Design the closure for the rear end of a vacuum gauge's sensor tube, 5,000 a year, which carries the electrical pins and passes gas to a second sensor. The tube has a 15 mm throat, an O-ring seat 18.8 mm across and 1.15 mm deep for a 15 x 1.5 mm ring, and M2 threads on a 22.4 mm circle at 40, 140, 225 and 315°; on the closure go a 4.5 mm nickel-iron eyelet with fragile hollow glass on the axis, a 2 mm glass bead 4 mm long at 5.4 mm radius and 210°, a 1 mm earth pin at 5.4 mm and 265°, and the second sensor's 4.2 mm bore at 7.8 mm and 90°, sealed by a gasket in a 9.5 mm gland. A key on the removable head passes 13.6 mm from the axis, and the inside sees process gas from 1e-9 mbar to 6 bar absolute, without plastic or zinc.

At 6 bar absolute the closure is pushed outwards by 0.5 MPa x 278 mm² = 139 N, about 35 N a screw. It is turned from 304 stainless, then drilled.

A 26.8 mm disc, 2 mm thick, lands on the tube's end face and fixes the O-ring's squeeze at 23%. Its edge clears the passing key by 0.2 mm. A 14.9 mm spigot centres it in the throat and adds 2 mm, which gives the striker's bead its full 4 mm of steel. At least 0.7 mm of steel surrounds that bead and grips it on cooling.

The same grip could crack the hollow anode glass. The eyelet is therefore brazed only in the lowest 1 mm; above that, a 5.3 mm relief leaves 0.4 mm free all round.

The 1.5 mm gas passage sits 6 mm off the axis, where it stays inside the spigot and still opens into the second sensor. The screw holes lie outside the O-ring, and their uneven angles allow one position only.

The part in CadQuery (millimetres):

```python
"""Anode header."""

import math
import cadquery as cq

BOLT_CIRCLE, BOLT_ANGLES = 22.4, (40, 140, 225, 315)  # uneven, so that the closure screws on one way only
M2_CLEAR = 2.2
BREAK = 0.3
HEADER_D, HEADER_T, SPIGOT_D, SPIGOT = 26.8, 2, 14.9, 2
BEAD_D, BEAD_L, FUSE_GAP = 2, HEADER_T + SPIGOT, 0.05
EYELET_D = 4.5
EYELET_LAP, RELIEF_D = 1, 5.3  # above its brazed lap the eyelet stands free of the header
PIN_D, PIN_R, STRIKER_ANGLE, EARTH_ANGLE = 1, 5.4, 210, 265
PASSAGE_Y, PASSAGE_D = 6, 1.5


def polar(radius, angle):
    return radius * math.cos(math.radians(angle)), radius * math.sin(math.radians(angle))


BOLTS = [polar(BOLT_CIRCLE / 2, a) for a in BOLT_ANGLES]
STRIKER_AT, EARTH_AT = polar(PIN_R, STRIKER_ANGLE), polar(PIN_R, EARTH_ANGLE)
HEADER_HOLES = [((0, 0), EYELET_D + 2 * FUSE_GAP), (STRIKER_AT, BEAD_D + FUSE_GAP), (EARTH_AT, PIN_D + FUSE_GAP),
                ((0, PASSAGE_Y), PASSAGE_D), *[(at, M2_CLEAR) for at in BOLTS]]

header = (
    cq.Workplane("XY")
    .circle(HEADER_D / 2)
    .extrude(HEADER_T)
    .union(cq.Workplane("XY").circle(SPIGOT_D / 2).extrude(-SPIGOT))
    .faces("<Z")
    .edges()
    .chamfer(BREAK)
)
for at, d in HEADER_HOLES:
    header = header.faces(">Z").workplane(origin=(0, 0, 0)).pushPoints([at]).hole(d)
header = header.faces(">Z").workplane(origin=(0, 0, 0)).pushPoints([(0, 0)]).hole(RELIEF_D, BEAD_L - EYELET_LAP)

result = header
```
